Two of these pins, one on each side, let a screw-driven nut block pull a pair of crank plates that swing with every step. From the block's middle plane, its faces lie at 15 mm, with an M6 thread and 1.5 mm of relief at the mouth; each plate lies from 16 to 22 mm with a 10 mm bush in it, a fixed side wall at 23.5 mm passes close by at one end of the swing and is well clear of the pins at the other, and a 12 mm ball screw runs through the middle and must not be touched. Each pin takes 1,050 N at peak, reversing with the stride some 7,200 times a day, and 160 are needed a year.

There is no room for a head: the plate ends at 22 mm and the wall stands at 23.5. The pin therefore ends flush with the plate, and a 4 mm hexagon socket, 3 mm deep, is broached into its journal. Pin and key go in with the plates swung clear of the wall.

The journal is 9.96 mm in diameter and 7 mm long, enough for the 6 mm bush and the 1 mm gap. Its shoulder is tightened hard on the block's face, so that the face carries most of the bending. If the M6 core had to take it alone, from the bottom of the relief, 1,050 N x 5.5 mm would make about 540 MPa, so I choose 42CrMo4 over free-cutting steel. Even that would tire if the shoulder worked loose, so the thread is set in medium thread-locker.

The threaded end is 7.5 mm long, of which the first 1.5 mm is run-out and lies in the block's relief. Its tip stays 1.5 mm off the ball screw. The pin is turned and threaded from bar and zinc plated.

The part in CadQuery (millimetres):

```python
"""Trunnion pin. From its socket's end. The link turns on its journal, whose shoulder is tightened on the nut block; the tip stays 1.5 off the ball screw."""

import math
import cadquery as cq

LINK_T = 6
LINK_X = 19
LINK_W = 2 * LINK_X + LINK_T
TRUNNION_THREAD = (6, 7.5, 1.5)
TRUNNION_KEY = (4, 3)
LINK_SHAFT_D = 9.96
POST_W = 30

r, shoulder, core = LINK_SHAFT_D / 2, (LINK_W - POST_W) / 2, TRUNNION_THREAD[0] / 2
tip = shoulder + TRUNNION_THREAD[1]

pin = (
    cq.Workplane("XZ")
    .polyline([
        (0, 0), (r - 0.3, 0), (r, 0.3), (r, shoulder),
        (core, shoulder), (core, tip - 0.6), (core - 0.6, tip), (0, tip),
    ])
    .close()
    .revolve(360, (0, 0), (0, 1))
)

key_d, key_depth = TRUNNION_KEY
drill_depth = key_depth + 0.5
drill = (
    cq.Workplane("XZ")
    .polyline([(0, 0), (key_d / 2, 0), (key_d / 2, drill_depth), (0, drill_depth + 0.3 * key_d)])
    .close()
    .revolve(360, (0, 0), (0, 1))
)
socket = cq.Workplane("XY").polygon(6, (key_d + 0.05) / math.cos(math.pi / 6)).extrude(key_depth)

result = pin.cut(drill).cut(socket)
```
